- Carries the magnet ring of a flat motor and drives a toothed belt, in a powered arm support worn on the body.
- Datum: the shaft's axis, and the lower face of the lower bearing at z = 0.
- Bearings of 8 × 16 × 5 mm lie at z = 0 to 5 and 36.5 to 41.5.
- The housing's boss round the lower bearing is 29 mm across and ends at z = 5.
- Magnet ring: bore 33 mm, from z = 1 to 15.
- Belt pulley: bore 8 mm, from z = 15.8 to 34.5, with an M3 set screw at z = 18.8. The belt's middle is at z = 28.1.
- An encoder magnet, 6 × 2.5 mm, faces down with its end at z = −2.7.
- Peak torque is 0.68 N m at up to 2,600 rpm. Belt pull is up to 150 N.
- 400 a year.

The magnet ring needs a hub 33 mm across on an 8 mm shaft, so most of the metal is in the hub. In 7075 the hub weighs about 23 g, where steel would be near 64 g. Aluminium also leaves the encoder magnet's field alone.

Loads are small. The belt bends the shaft between its bearings by 1.15 N m, or 23 MPa, and the torque adds 7 MPa of shear.

The hub starts at z = 5.8, so it runs 0.8 mm above the housing's boss. A narrow shoulder, 10.4 mm across, touches only the bearing's inner ring. The magnet ring hangs down round the boss, which keeps the motor short. It is bonded over 8.7 mm of length and seats against a thin lip, 36 mm across, at the hub's top.

The lower end has a recess for the encoder magnet. A flat 0.5 mm deep takes the pulley's set screw, so a burr can't lock the pulley on. All diameters are turned about one axis.

CAD program (build123d, mm):

```python
"""Rotor shaft. The lower face of the lower bearing, z = 0 in the brief, is at z = 7.5 here."""

from build123d import *

SMALL_BEARING = (8, 16, 5)
STATOR_Z = 10.5
STATOR_L = 10
ROTOR_BORE = 33
PINION_Z = 23.3
SENSOR_T = 1
ROTOR_SENSOR_Z = 1.7
MAGNET = (6, 2.5)


def spun(profile):
    """The solid that a closed profile of (radius, z) sweeps about Z."""
    return Solid.revolve(Face(Wire.make_polygon([(r, 0, z) for r, z in profile])), 360, Axis.Z)


SHAFT_END, SHAFT_R, SHAFT_FLAT = ROTOR_SENSOR_Z + SENSOR_T + 2.1, SMALL_BEARING[0] / 2, 0.5
ROTOR_SHAFT = [(0, SHAFT_END + MAGNET[1]), (3.025, SHAFT_END + MAGNET[1]), (3.025, SHAFT_END), (SHAFT_R - 0.3, SHAFT_END), (SHAFT_R, SHAFT_END + 0.3), (SHAFT_R, 12.5),
               (5.2, 12.5), (5.2, 13.3),
               (ROTOR_BORE / 2 - 0.5, 13.3), (ROTOR_BORE / 2 - 0.015, 13.8), (ROTOR_BORE / 2 - 0.015, STATOR_Z + STATOR_L + 2), (18, STATOR_Z + STATOR_L + 2), (18, PINION_Z),
               (SHAFT_R, PINION_Z),
               (SHAFT_R, 48.6), (SHAFT_R - 0.4, 49), (0, 49)]

with BuildPart() as shaft:
    add(spun(ROTOR_SHAFT))
    with Locations((SHAFT_R - SHAFT_FLAT, 0, PINION_Z + 3.5)):  # the flat for the pinion's set screw
        Box(2, 8, 6, align=(Align.MIN, Align.CENTER, Align.CENTER), mode=Mode.SUBTRACT)

result = shaft.part
```
